Technicians take this panel off to reach a robot's electronics, and it must also catch what drips from the deck behind it. In x from the centre line (right, seen from behind) and z from the floor, it lies on a flat frame with M4 threads at x ±258, z 420, 560 and 720, between side covers whose inner faces are at x ±301 up to z 628 and ±293 above, under a roof at z 808. The side covers begin at z 345, where their lower edges curl in to x ±294; they are straight from z 353. It carries an 80 mm fan at (−110, 690) with holes on a 71.5 mm square, and a speaker at (110, 690) on a 54 mm square. The deck lid's front skirt moves up and down 9 mm behind the frame's face, its lower edge at z 253 at the lowest, with the lift's 2 mm of overrun. The lid lifts straight up once its six screws are out. Below lies a rubber rim with its top at z 244, and water must run off outside x ±220, within an opening of x ±254 in the body's top, which lies at z 300. We need 200 a year.

One sheet can be both door and gutter, which saves a joint that would leak. I use 2 mm aluminium 5052, light to lift off and easy to fold, with powder coat against disinfectant. The price is that the deck lid must come off before this panel: with the lid on, the sheet can come back only 7 mm, and the trough can't rise past the lid's skirt.

The lower edge is folded into a trough 24 mm wide inside. Its floor is at z 248, 5 mm below the lid's skirt at its lowest, and its lip rises to 260, so the skirt dips 7 mm inside. The trough's underside clears the rubber rim by 2 mm. It is 488 mm long with open ends, so water leaves at x ±244, outside the rim.

The outline steps in from 598 to 582 mm where the side covers do. Below z 353 it is 574 mm wide, to clear their curled edges, and it ends 1 mm above the body's top; only the trough's 488 mm go on down through the opening. Rows of 4 mm slots let air out at the fan, sound out at the speaker and fresh air in low down, at z 440.

CAD program (build123d, mm):

```python
"""Back cover. Drawn as seen from behind, with y up. Its lower edge is folded to a gutter under the lid's front skirt, with open ends."""

import math
from build123d import *

SIDES = (1, -1)
CLEAR = {3: 3.4, 4: 4.5, 5: 5.5, 6: 6.6, 8: 9}  # clearance holes, ISO 273 medium
WALL = 3  # of all formed covers
WAIST_Z = 300
TOWER_HALF = 304  # half width at the back edge
MAIN_Z = 345
FASCIA_IN = 8
FASCIA_Z = 628
FASCIA_TOP = 802
SHOULDER = 28
GUTTER_X = 244
GUTTER_Z = 246
GUTTER_W = 28
GUTTER_LIP = 14
BACK_COVER_T = 2
BACK_SCREWS = [(s * 258, z) for s in SIDES for z in (420, 560, 720)]
FAN_AT = (-110, 690)
FAN_HOLES = 71.5
SPEAKER_AT = (110, 690)
SPEAKER_HOLES = 54


def corners(across, along, at=(0, 0)):
    """Four points on a rectangle."""
    return [(at[0] + i * across / 2, at[1] + j * along / 2) for i in SIDES for j in SIDES]


def folded(points, t, plane=Plane.XY, r=None):
    """The section of a sheet t thick that is bent along the centre line through points, with the inside radius r."""
    r = r or t
    line = [Vector(*p) for p in points]
    normals = [Vector(-(b - a).Y, (b - a).X).normalized() for a, b in zip(line, line[1:])]
    mitres = [normals[0], *[(a + b) / (1 + a.dot(b)) for a, b in zip(normals, normals[1:])], normals[-1]]
    with BuildSketch(plane) as cut:
        Polygon(*[p - m * t / 2 for p, m in zip(line, mitres)], *[p + m * t / 2 for p, m in zip(line[::-1], mitres[::-1])], align=None)
        for p, m, a, b in zip(line[1:], mitres[1:], normals, normals[1:]):
            inward = m * math.copysign(t / 2, a.cross(b).Z)
            fillet(cut.vertices().sort_by_distance(p + inward)[0], r)
            fillet(cut.vertices().sort_by_distance(p - inward)[0], r + t)
    return cut.sketch


half, middle = TOWER_HALF - WALL - 2, BACK_COVER_T / 2
with BuildPart() as cover:
    with BuildSketch() as outline:
        for width, z0, z1 in ((half - FASCIA_IN - 4, WAIST_Z + 1, FASCIA_Z), (half, MAIN_Z + 8, FASCIA_Z - 2), (half - FASCIA_IN, MAIN_Z + 8, FASCIA_TOP + 5)):
            with Locations((0, z0)):
                Rectangle(2 * width, z1 - z0, align=(Align.CENTER, Align.MIN))
        fillet(outline.vertices().group_by(Axis.Y)[-1], SHOULDER - WALL - 1)
        with Locations(BACK_SCREWS + corners(FAN_HOLES, FAN_HOLES, FAN_AT) + corners(SPEAKER_HOLES, SPEAKER_HOLES, SPEAKER_AT)):
            Circle(CLEAR[4] / 2, mode=Mode.SUBTRACT)
        for at, length, count in ((FAN_AT, 60, 8), (SPEAKER_AT, 40, 6), ((-110, 440), 120, 6)):  # air out, sound, air in
            with Locations(at):
                with GridLocations(0, 8, 1, count):
                    SlotOverall(length, 4, mode=Mode.SUBTRACT)
    extrude(amount=BACK_COVER_T)
    extrude(folded([(MAIN_Z, middle), (GUTTER_Z + middle, middle), (GUTTER_Z + middle, GUTTER_W - middle), (GUTTER_Z + GUTTER_LIP, GUTTER_W - middle)], BACK_COVER_T, Plane.YZ),
            amount=GUTTER_X, both=True)

result = cover.part
```
